A robot's forearm rolls on a hollow reducer, which is bolted to the front face of the elbow housing. The part wanted here clamps that reducer and covers the gap to the turning forearm.

All distances run from the housing's face:

- The reducer's flange is 110 mm across and 10 mm thick. It has eight 4.5 mm holes on a 102 mm circle, with M4 threads behind them in the housing.
- Its case, 88 mm across, runs on to 36 mm.
- The forearm's hub, also 88 mm across, begins at 40 mm and turns. Its outside, 114 mm across, begins at 53.5 mm.
- The joint tilts with up to 193 Nm and turns at 450°/s.
- A gauge pin of 3 mm must find a radial H7 hole at 40 mm, midway between two screws.
- Scale dust falls on it.

We build 400 arms a year, with one in each.

The ring has to pass screw force into the reducer's flange and shield a turning gap. It is round throughout, so I turn it from aluminium 6061-T6 tube and then drill it.

Its rear recess takes the flange with 0.1 mm of play a side. The rear edge stops 0.5 mm short of the housing, so the screws clamp the flange and not the ring. Under 193 Nm the worst screw sees 4 × 193 / (8 × 0.102) = 950 N.

The heads sit in 8 mm counterbores, 32 mm deep, with 10 mm of metal under them. Screws of 30 mm then do, where full-length ones would need over 60.

The 89 mm bore clears the turning hub by 0.5 mm a side. The ring ends at 52 mm, 1.5 mm short of the forearm, and tapers from 120.6 to 114 mm there to meet its outline. The 3 mm gauge hole is reamed at 40 mm.

The model, in CadQuery:

```python
"""Forearm ring."""

import math
import cadquery as cq

CLEAR = {3: 3.4, 4: 4.5, 5: 5.5, 6: 6.6, 8: 9, 10: 11, 14: 15.5, 16: 18}
COUNTERBORE = {3: 6.5, 4: 8, 5: 10, 6: 11, 8: 15, 10: 19, 14: 25}
POINT = math.tan(math.radians(31)) / 2  # a drill's point, per mm of diameter


def ream_drill(d):
    return round(round(d * 2) / 2 - (0.2 if d < 13 else 0.5), 1)


ROLL_OD, ROLL_FLANGE, ROLL_CIRCLE, ROLL_SCREWS = 110, 10, 102, 8  # size 25, hollow
ROLL_CASE = 88


def gauge_hole(y, z, d=3, depth=6):
    """Mastering: each axis has one such hole on either link. At its zero the two lie in one plane, and take the pins of a gauge"""
    core = ream_drill(d)
    return (
        cq.Workplane("XY", origin=(0, y, z))
        .polyline([(0, 1), (d / 2, 1), (d / 2, -depth), (core / 2, -depth), (0, -depth - POINT * core)])
        .close()
        .revolve(360, (0, 0, 0), (0, 1, 0))
    )


CASE_FRONT = 160
RING_OD, RING_FRONT = 118, 212


def through(d, z0, z1, lead=0.5):
    return [(d / 2 + lead, z0), (d / 2, z0 + lead), (d / 2, z1 - lead), (d / 2 + lead, z1)]


RING_LENGTH, RING_GRIP, RING_BORE = RING_FRONT - CASE_FRONT, 20, ROLL_CASE + 1
outer = [(RING_OD / 2 + 0.5, 0.5), (RING_OD / 2 + 1.3, 1.3), (RING_OD / 2 + 1.3, 14), (RING_OD / 2 - 1, RING_LENGTH - 1), (RING_OD / 2 - 2, RING_LENGTH)]
inner = [(ROLL_OD / 2 + 0.9, 0.5), (ROLL_OD / 2 + 0.1, 1.3), (ROLL_OD / 2 + 0.1, ROLL_FLANGE), *through(RING_BORE, ROLL_FLANGE, RING_LENGTH)]

collar = (
    cq.Workplane("XZ")
    .polyline(outer + inner[::-1])
    .close()
    .revolve(360, (0, 0, 0), (0, 1, 0))
)

# screws and their heads
collar = (
    collar.copyWorkplane(cq.Workplane("XY", origin=(0, 0, RING_LENGTH)))
    .polarArray(ROLL_CIRCLE / 2, 180 / ROLL_SCREWS, 360, ROLL_SCREWS)
    .cboreHole(CLEAR[4], COUNTERBORE[4], RING_LENGTH - RING_GRIP)
)

# zero of axis 4
collar = collar.cut(gauge_hole(RING_OD / 2, RING_LENGTH - 12))

result = collar
```
